- Is the hub on which a bench hand's thumb swings through 90 degrees.
- Datum: the hub's wrist-side end, on the swing axis.
- It turns between two arms 9.4 mm apart, in a room of 7.6 mm diameter.
- Wrist end: a fixed 2.96 mm tube reaches 1.2 mm in, and the hub turns on it.
- Far end: a torque-limiting ring, 3.5 mm outside and 3 mm long, joins the hub to its drive and slips at 0.12 N m.
- The thumb's stem bears on a plane 2.2 mm from the axis. Its two M1.6 screws cross that plane 4 mm along and 1.95 mm to either side, tilted 15 degrees with their tips toward the far end, and reach 2.5 mm beyond it.
- A 0.8 mm cord liner enters along the axis, bends by 55 degrees at 2.5 mm radius, and leaves through that plane about 4.9 mm along. A nose on the stem, 1 mm wide, carries it round the bend: it reaches 1.8 mm in through that plane, from about 2.1 to 4.4 mm along.
- Oiled; 5 a year.

Three things share 9 mm of length: a bearing, the cord's bend and the slipping ring. I lay them one after another. The bearing bore is 3 mm wide and 1.3 mm deep. A 1 mm way leads the liner on, and a 1.5 mm slot from the flat lets it bend out sideways. The ring's 3.5 mm bore takes the last 3 mm.

Brass runs well on a steel tube and cuts cleanly at this size. The hub is turned and bored from both ends at 7.2 mm diameter. The flat and its window are then milled, and tumbling rounds the window's edges for the liner.

The flat, 2.2 mm from the axis, gives the stem a seat 5.7 mm wide. The two M1.6 threads follow the screws' tilt and are 3.1 mm deep. They have to clear the window, so they come within 0.1 mm of the flat's edges at the surface. The wall grows as they go deeper, but this is the hub's weakest spot.

The model, in CadQuery:

```python
"""Thumb barrel."""

import cadquery as cq

THREAD = 1.6
BREAK = 0.2
CORD_WAY = 1
BRACKET_GAP_Y = (35.5, 44.9)
BARREL_D, BARREL_L, BARREL_FLAT, BARREL_PLAY = 7.2, 9, 2.2, 0.2
PIVOT_D = 3
PIVOT_IN = 1.3
BARREL_BORE_L, BARREL_WINDOW, BARREL_WINDOW_D = 3, (2.5, 4.9), 1.5
STEM_SCREW_Y, STEM_SCREW_Z, STEM_SCREW_TILT = 39.7, (-1.95, 1.95), 15  # from scoops under the stem the screws rise to the upper half of its root, which a push on the pad pulls at
STEM_TAP = 3.1
RING_D = 3.5
BARREL_Y = BRACKET_GAP_Y[0] + BARREL_PLAY

barrel = cq.Workplane("ZX").circle(BARREL_D / 2).extrude(BARREL_L)
barrel = barrel.cut(
    cq.Workplane()
    .box(BARREL_D, BARREL_L, BARREL_D, centered=(True, False, True))
    .translate((-BARREL_FLAT - BARREL_D / 2, 0, 0))
)
for y, d, depth in ((0, PIVOT_D, PIVOT_IN), (0, CORD_WAY, BARREL_WINDOW[0]), (BARREL_L - BARREL_BORE_L, RING_D, BARREL_BORE_L)):
    barrel = barrel.cut(cq.Workplane("ZX", origin=(0, y, 0)).circle(d / 2).extrude(depth))

# the edges of the holes in the two end faces
barrel = (
    barrel.faces("<Y or >Y")
    .edges("%CIRCLE")
    .filter(lambda edge: edge.radius() < BARREL_FLAT)
    .chamfer(BREAK)
)

window = (
    cq.Workplane("YZ", origin=(CORD_WAY / 2, sum(BARREL_WINDOW) / 2, 0))
    .slot2D(BARREL_WINDOW[1] - BARREL_WINDOW[0] + BARREL_WINDOW_D, BARREL_WINDOW_D)
    .extrude(-BARREL_D)
)
stem_screws = (
    cq.Workplane("YZ", origin=(-BARREL_FLAT, STEM_SCREW_Y - BARREL_Y, 0))  # on the barrel's flat
    .transformed(rotate=(0, STEM_SCREW_TILT, 0))
    .pushPoints([(0, z) for z in STEM_SCREW_Z])
    .circle(THREAD / 2)
    .extrude(STEM_TAP, both=True)
)

result = barrel.cut(window).cut(stem_screws)
```
